We need the upright side wall of a 1 m stand under a palletizing robot; each stand has two, so 2,000 a year. Take the top of the foot plate as datum. The wall stands on it and carries the top plate, whose underside is at 944.6 mm. The top plate is 760 mm long in the wall's direction, and 12 mm must stay free at each end for the weld. Two end walls butt against the inner face, flush with its ends. Two flat bars, 90 mm high, are welded to that face with their middles at 59.6 and 884.6 mm, at 27 and 177 mm to one side of centre. A fitter must get both arms and a wrench through the wall to bolts above. Worst load: 37 kN up or down, with 6 kN along the wall at its top. It stands indoors on a concrete floor.

The wall has to be stiff and yet open enough to work through, so I make it a frame cut from one plate: two legs, a low rail and an arch. It is 736 × 944.6 mm, which leaves the 12 mm weld lands. S235 plate, 12.7 mm thick, welds easily, and laser cutting gives the whole outline without tooling.

The opening is 436 mm wide and about 725 mm high. Rail and arch are 110 mm deep, so both 90 mm bars land fully on metal. The legs are 150 mm wide. 37 kN over two legs of 150 × 12.7 mm is 10 MPa. The 6 kN along the wall bends each leg with 3 kN × 362 mm, which adds 23 MPa. That is low for S235, and the frame stays stiff. The upper corners have a radius of 130 mm, which braces the legs against swaying; the lower ones have 30 mm. The edges are dressed because hands and arms pass through.

CAD program (CadQuery, mm):

```python
"""Riser side."""

import cadquery as cq

RISER_H = 1000
RISER = (760, 840)
RISER_WALL = 12.7
RISER_FOOT_T = 25.4
RISER_TOP_T = 30
RISER_LAND = 12
RISER_LEG, RISER_ARCH, RISER_RAIL = 150, 130, 110

RISER_WALL_H = RISER_H - RISER_TOP_T - RISER_FOOT_T
width = RISER[0] - 2 * RISER_LAND
half, top = width / 2 - RISER_LEG, RISER_WALL_H - RISER_RAIL

window = (
    cq.Workplane("XY")
    .moveTo(-half, RISER_RAIL)
    .lineTo(half, RISER_RAIL)
    .lineTo(half, top)
    .lineTo(-half, top)
    .close()
    .extrude(RISER_WALL)
    .edges("|Z and <Y")
    .fillet(30)
    .edges("|Z and >Y")
    .fillet(RISER_ARCH)
)

wall = (
    cq.Workplane("XY")
    .box(width, RISER_WALL_H, RISER_WALL, centered=(True, False, False))
    .cut(window)
)

result = wall
```
